- Main part of a truck head's welded frame. Millimetres, as (right of centre, back from the front face).
- Room: 774 between flanks, rear plane at 380; a slot liner reaches back to 54. The housing's front corners sweep from (215, 0) to (395, 70).
- Passing through: slewing bearing, 165 across, at (0, 200); gearbox, 60, at (−95, 126); switch, 12, at (0, 290); scanner, 80 wide, back to 96; cylinder eye, 54 wide, at (0, 345); cables, in bushed 32 mm holes, at (88, 335) and (256, 84).
- Lift arms, 15 thick, at ±150 come too near from 335 back; fingers need 25 each side.
- Bolted on: drive plate (six M10, two 8 mm dowels); mast feet (M10 at ±313 and ±343, 315 and 365 back); battery rods (M10 at −255, 82 and 294 back); pump (M6, 70 × 132 about (236, 300)); rear covers (M5 into the rear edge at ±90 and ±222).
- Loads: 4.7 kN up at the bearing, 17 kN down at the cylinder.
- 120 a year.

Nearly everything in the head hangs on this plate, so it is one piece from flank to flank: 12 mm S355, laser-cut. The thickness gives M10 screws 12 mm of thread, and leaves 3.5 mm of steel on either side of the M5 holes in the rear edge.

One window lets the drive through. It is the outline of bearing, gearbox and switch joined by straight sides, with 2 mm of room. That room is enough because the window's edge does not locate the drive; the two reamed dowel holes do.

The front edge lies at 58 mm, behind the slot liner, and its corners are cut back to follow the housing. The scanner has a notch 88 wide. At the rear, the cylinder has a notch 60 wide, and each lift arm one of 65, its own 15 and a finger's 25 on both sides.

Holes are drilled and tapped in the loose plate, which is easier to handle than the frame. Only those beside a weld seam are tapped afterwards.

CAD program (CadQuery, mm):

```python
"""Deck. One plate from flank to flank, notched for the scanner, the cylinder and the lift arms; the steered drive hangs through its window."""

import math
import cadquery as cq

HALF_WIDTH = 395
SKIN = 1.5
HOUSING_GAP = 1.5
INSIDE = HALF_WIDTH - SKIN - HOUSING_GAP
REAR = 380  # rear face of deck and posts
SKIRT_T = 5
POST_D = 80
POST_Y = REAR - POST_D / 2
FOOT_SCREWS = [(x, POST_Y + y) for x in (313, 343) for y in (-25, 25)]
DECK_T = 12
DECK_FRONT = 58
DECK_HALF = INSIDE - SKIRT_T
SIDE_ROOM = 3
LINK_X = 150
LINK_T = 15
CYLINDER_EYE = 54
CYLINDER_GAP = CYLINDER_EYE + 2 * SIDE_ROOM
FINGER = 25  # ISO 13854: what the lift leaves free wherever it closes on the drive frame
LINK_SLOT, ARM_NOTCH_Y, DECK_EDGE_SCREWS = LINK_T + 2 * FINGER, 335, (90, 222)
BULKHEAD_Y = 317
SCANNER_NOTCH = (44, 100)  # half width and rear edge, in the deck and the drive plate
DRIVE_WINDOW_ROOM = 2
DRIVE_PLATE_SCREWS = [(127, 93), (97, 225), (70, 282)]
DOWEL_AT = (97, 255)
CABLE_HOLE_D, LOOP_HOLE, FRONT_CABLE_HOLE = 32, (88, 335), (256, 84)
STEER_Y = 200
MODULE = 2
GEAR_TEETH = 100
PINION_TEETH = 20
SLEW_D = 165
PINION_ANGLE = 60.5 * 360 / GEAR_TEETH
PLANETARY_D = 60
PEG_R = 88
PEG_HOLE = 7.97
ZERO_SWITCH_AT = (0, STEER_Y + PEG_R + 2)
BATTERY_AT = (-280, 188)
TIE_OFF = 25
TIE_PITCH = 212
PACK_AT = (236, 300)
PACK_SCREWS = (70, 132)
SENSOR_D = 12
SIDES = (-1, 1)


def polar(r, degrees, centre=(0, 0)):
    return centre[0] + r * math.cos(math.radians(degrees)), centre[1] + r * math.sin(math.radians(degrees))


def corners(size, centre=(0, 0)):
    return [(centre[0] + a * size[0] / 2, centre[1] + b * size[1] / 2) for a in SIDES for b in SIDES]


def mirrored(half):
    """The right half of an outline, followed by the left."""
    return [*half, *((-x, *rest) for x, *rest in reversed(half))]


PINION_AT = polar(MODULE * (GEAR_TEETH + PINION_TEETH) / 2, PINION_ANGLE, (0, STEER_Y))
TIE_AT = [(BATTERY_AT[0] + TIE_OFF, BATTERY_AT[1] + s * TIE_PITCH / 2) for s in SIDES]


def plate(points, thickness):
    """A plate with a polygon for outline; a third number rounds that corner."""
    body = cq.Workplane("XY").polyline([p[:2] for p in points]).close().extrude(thickness)
    for p in points:
        if len(p) > 2:
            corner = cq.selectors.NearestToPointSelector((p[0], p[1], thickness / 2))
            body = body.edges("|Z").edges(corner).fillet(p[2])
    return body


inner, outer = LINK_X - LINK_SLOT / 2, LINK_X + LINK_SLOT / 2
deck = plate(mirrored([
    (*SCANNER_NOTCH, 6), (SCANNER_NOTCH[0], DECK_FRONT, 4), (335, DECK_FRONT, 10), (DECK_HALF, 80), (DECK_HALF, REAR), (outer, REAR), (outer, ARM_NOTCH_Y, 8), (inner, ARM_NOTCH_Y, 8), (inner, REAR),
    (CYLINDER_GAP / 2, REAR), (CYLINDER_GAP / 2, BULKHEAD_Y, 8)]), DECK_T)

window = cq.Workplane("XY").center(0, STEER_Y).circle(SLEW_D / 2 + DRIVE_WINDOW_ROOM).extrude(DECK_T)
for (x, y), d in ((PINION_AT, PLANETARY_D), (ZERO_SWITCH_AT, SENSOR_D)):
    width = d + 2 * DRIVE_WINDOW_ROOM
    reach = math.hypot(x, y - STEER_Y)
    angle = math.degrees(math.atan2(y - STEER_Y, x))
    window = window.union(
        cq.Workplane("XY").center(x / 2, (y + STEER_Y) / 2).slot2D(reach + width, width, angle).extrude(DECK_T)
    )
deck = deck.cut(window)

for d, places in (
    (CABLE_HOLE_D, [LOOP_HOLE, FRONT_CABLE_HOLE]), (10, [*mirrored(FOOT_SCREWS + DRIVE_PLATE_SCREWS), *TIE_AT]), (PEG_HOLE, mirrored([DOWEL_AT])), (6, corners(PACK_SCREWS, PACK_AT)),
):
    deck = deck.cut(cq.Workplane("XY").pushPoints(places).circle(d / 2).extrude(DECK_T))

deck = deck.cut(
    cq.Workplane("XZ", origin=(0, REAR, DECK_T / 2))
    .pushPoints([(s * x, 0) for s in SIDES for x in DECK_EDGE_SCREWS])
    .circle(5 / 2)
    .extrude(12)
)

result = deck
```
